A planetary reducer's last stage needs its fixed ring gear. Three planets run in it: module 1, 27 teeth, 20° pressure angle, 20 wide, on a radius of 22.5 about the axle. Their sun has 18 teeth.

The ring goes into a steel housing, 85 outside and bored 80, up to a shoulder. Counted from that shoulder, the planets run from 2.1 to 22.1, and the next fixed part begins at 40. A carrier 64 across must pass through the ring, and the planets are slid into mesh from the open end.

At peak, 140 N m tries to turn the ring in its seat. It runs in grease. Gear teeth can't be ground in our shop, so they must stay true as cut. 400 a year.

Teeth that can't be corrected after hardening shouldn't be hardened. I take 42CrMo4 already quenched and tempered, turn the ring from tube, knurl it, and broach 72 teeth right through. No heat distorts them afterwards. Each mesh carries 140,000 / 3 / 36 = 1,300 N over about 19 mm, or 68 N per mm of face, which tempered steel bears.

The ring is 27 long, so it covers the planets with room at both ends. Its teeth are cut to a 70.4 tip bore, which passes the carrier with 3.2 to spare all round. The tooth ends have a 0.8 chamfer to lead the planets in.

The outside is 80.06, a 0.06 press. With about 5 MPa between ring and housing and a friction of 0.12, a plain ring would hold roughly 170 N m. That is a thin margin over 140, and a bore only 0.03 over size would halve the grip to 85. So a band 6 wide is knurled, with its ridges along the axle and their crests at 80.2. It lies at the open end, which enters the housing last, so that the ridges don't plough the rest of the seat.

In that wide bore the plain 21 mm still hold 85 x 21 / 27 = 66 N m. The crests keep a press of 0.17 over 5.5 mm, and their friction adds 85 x 0.17 / 0.03 x 5.5 / 27 = 98 N m. Together that is 164 N m, without counting any bite of the ridges. The band squeezes the teeth inside it by about 0.045 a side, which takes 0.03 of their 0.06 backlash, but the planets reach only 1.1 mm into it.

CAD program (CadQuery, mm):

```python
"""Second ring. Its open end is at Z = 0, and its end at Z = 27 meets the housing's shoulder.

A station (..._AT, ..._TO) is a place along the axle; the shoulder's is -29."""

import math
import cadquery as cq

EDGE = 0.5  # lead-in at both ends of the outside
PRESSURE_ANGLE = 20
BACKLASH = 0.03
RING_ADDENDUM = 0.8
STAGE_2 = dict(module=1, ring=72)
TOOTH_LEAD = 0.8  # chamfer on the ends of all teeth, which slide into mesh
RING_2_D = 80
RING_GRIP = 0.06
RING_KNURL, KNURL_GRIP = 6, 0.2  # width of the knurled band at the open end, and the oversize of its crests
KNURL_RIDGES, KNURL_DEPTH = 250, 0.4  # straight ridges, 1 mm apart
CARRIER_2_AT = -30
RING_2_AT = -56


def polar(radius, angle):
    return (radius * math.cos(math.radians(angle)), radius * math.sin(math.radians(angle)))


def teeth_of(stage):
    """Root and tip radius of the ring's teeth. The ring is given as the gear that fills its hole."""
    m, count = stage["module"], stage["ring"]
    return m * (count / 2 - RING_ADDENDUM), m * (count / 2 + 1.25)


def flank(stage, steps=2):
    """One flank from root to tip, as (radius, angle from the tooth's middle)."""
    root, tip = teeth_of(stage)
    m, count, alpha = stage["module"], stage["ring"], math.radians(PRESSURE_ANGLE)
    base = m * count / 2 * math.cos(alpha)
    half = (math.pi / 2 + BACKLASH / m) / count + math.tan(alpha) - alpha
    radii = [root + (tip - root) * k / steps for k in range(steps + 1)]
    return [(r, math.degrees(half - math.tan(math.acos(base / r)) + math.acos(base / r))) for r in radii]


def gear_outline(stage):
    """Involute teeth, the first one on +X."""
    side, pitch = flank(stage), 360 / stage["ring"]
    (root, foot), (middle_r, middle_a), (tip, land) = side
    outline = cq.Workplane("XY").moveTo(*polar(root, -foot))
    for k in range(stage["ring"]):
        middle = k * pitch
        outline = (
            outline
            .threePointArc(polar(middle_r, middle - middle_a), polar(tip, middle - land))
            .threePointArc(polar(tip, middle), polar(tip, middle + land))
            .threePointArc(polar(middle_r, middle + middle_a), polar(root, middle + foot))
            .threePointArc(polar(root, middle + pitch / 2), polar(root, middle + pitch - foot))
        )
    return outline.close()


RING_2_TO = CARRIER_2_AT + 1
LENGTH = RING_2_TO - RING_2_AT
KNURL_R = (RING_2_D + KNURL_GRIP) / 2
SEAT_R = (RING_2_D + RING_GRIP) / 2
BORE_R = teeth_of(STAGE_2)[0]

blank = (
    cq.Workplane("XZ")
    .polyline([
        (KNURL_R - EDGE, 0),
        (KNURL_R, EDGE),
        (KNURL_R, RING_KNURL),
        (SEAT_R, RING_KNURL),
        (SEAT_R, LENGTH - EDGE),
        (SEAT_R - EDGE, LENGTH),
        (BORE_R + TOOTH_LEAD, LENGTH),
        (BORE_R, LENGTH - TOOTH_LEAD),
        (BORE_R, TOOTH_LEAD),
        (BORE_R + TOOTH_LEAD, 0),
    ])
    .close()
    .revolve(360, (0, 0, 0), (0, 1, 0))
)

# the grooves of the knurl; each ridge between them keeps a narrow land
grooves = (
    cq.Workplane("XY")
    .circle(KNURL_R + 1)
    .polyline([polar(KNURL_R + (-KNURL_DEPTH if k % 2 else 0.05), 180 * k / KNURL_RIDGES) for k in range(2 * KNURL_RIDGES)])
    .close()
    .extrude(RING_KNURL)
)

result = blank.cut(gear_outline(STAGE_2).extrude(LENGTH)).cut(grooves)
```
